Each of two arm motors in a laboratory robot has a magnetic encoder behind it. This part holds the encoder at its sensing distance and keeps splashes and fingers off. The datum is the centre of the motor's rear face.

- The motor is 42.3 mm square with its corners cut 4.5 mm, and has four M3 threads on a 31 mm square.
- The turning shaft carries a 6 mm magnet whose face is 5 mm up.
- The encoder's plate, 34 × 20 mm, must lie with its underside 2.5 mm above the magnet. Its body rises 10 mm from there.
- Two 2.2 mm tapping screws hold the plate, 26 mm apart.
- A 2.5 mm lead, with its plug fitted, leaves to one side 11 mm up.
- A flat lid of the motor's outline closes the top. Its four screws run down into the motor.
- The motor runs warm.
- 200 a year.

The outline follows the motor, so housing and motor read as one block and no ledge collects liquid. At 200 a year a mould does not pay, and the loads are tiny, so it is printed in ASA, standing on its floor without supports.

Two posts 7.5 mm high set the encoder's height: the magnet's face at 5 mm plus the 2.5 mm gap. They are 5.6 mm thick with 1.7 mm pilot holes for the tapping screws. The encoder's top then lies at 17.5 mm, and a height of 19 mm leaves 1.5 mm under the lid.

The floor is 1.6 mm thick, with a 10 mm hole that clears the magnet by 2 mm all round. Walls are 2.4 mm. The corners stay solid round the 3.6 mm screw holes, so the long lid screws press on columns and not on thin walls. The lead leaves by a slot 4 mm wide that is open at the top, so its plug never has to pass a hole. Left empty, this slot would let splashes in: it is 11 mm high, and with the lid on about 37 mm² would stay open round the lead, most of it in a gap almost 7 mm high above. So before the lid goes on, the slot is filled round the lead with silicone, through the full 2.4 mm of the wall and flush with its top. The silicone is a neutral-cure one, which gives off no acetic acid to corrode the encoder's contacts, and it can be cut out with a knife when an encoder is changed.

CAD program (FreeCAD, mm):

```python
"""Encoder housing. Origin: the motor's rear face; the cable leaves toward +y."""

import FreeCAD as App
import Part
from FreeCAD import Vector

NEMA = 42.3
NEMA_CORNER = 4.5
NEMA_HOLES = 31
ENCODER_H = 19
ENCODER_WALL = 2.4
ENCODER_Z = 7.5
ENCODER_POSTS = 26


def pair(pitch):
    return (-pitch / 2, pitch / 2)


def square(pitch, z=0.0):
    return [Vector(u, v, z) for u in pair(pitch) for v in pair(pitch)]


def nema_shape():
    a = NEMA / 2
    b = a - NEMA_CORNER
    points = [(a, -b), (a, b), (b, a), (-b, a), (-a, b), (-a, -b), (-b, -a), (b, -a)]
    points = [Vector(x, y, 0) for x, y in points]
    return Part.Face(Part.makePolygon(points + points[:1]))


housing = nema_shape().extrude(Vector(0, 0, ENCODER_H))

inside = NEMA - 2 * ENCODER_WALL
room = Part.makeBox(inside, inside, ENCODER_H, Vector(-inside / 2, -inside / 2, 1.6))
block = Part.makeBox(19, 19, ENCODER_H, Vector(-19 / 2, -19 / 2, 0))
upright = [e for e in block.Edges if e.BoundBox.ZLength > ENCODER_H / 2]
block = block.makeFillet(3.5, upright)
room = room.cut([block.translated(p) for p in square(NEMA, 1.6)])
housing = housing.cut(room)

posts = [Part.makeCylinder(2.8, ENCODER_Z, Vector(x, 0, 0)) for x in pair(ENCODER_POSTS)]
housing = housing.fuse(posts).removeSplitter()

holes = [Part.makeCylinder(1.7 / 2, 6, Vector(x, 0, ENCODER_Z - 6)) for x in pair(ENCODER_POSTS)]
holes.append(Part.makeCylinder(10 / 2, ENCODER_H + 2, Vector(0, 0, -1)))
holes += [Part.makeCylinder(3.6 / 2, ENCODER_H + 2, p) for p in square(NEMA_HOLES, -1)]
housing = housing.cut(holes)

# filled round the lead with neutral-cure silicone before the lid goes on
y = NEMA / 2 - ENCODER_WALL
low = ENCODER_H - 22 / 2 + 4 / 2
high = ENCODER_H + 1
left, right = pair(4)
slot = Part.Wire([
    Part.Arc(Vector(left, y, low), Vector(0, y, low - 4 / 2), Vector(right, y, low)).toShape(),
    Part.LineSegment(Vector(right, y, low), Vector(right, y, high)).toShape(),
    Part.LineSegment(Vector(right, y, high), Vector(left, y, high)).toShape(),
    Part.LineSegment(Vector(left, y, high), Vector(left, y, low)).toShape(),
])
housing = housing.cut(Part.Face(slot).extrude(Vector(0, ENCODER_WALL, 0)))

result = housing.removeSplitter()
Part.show(result)
```
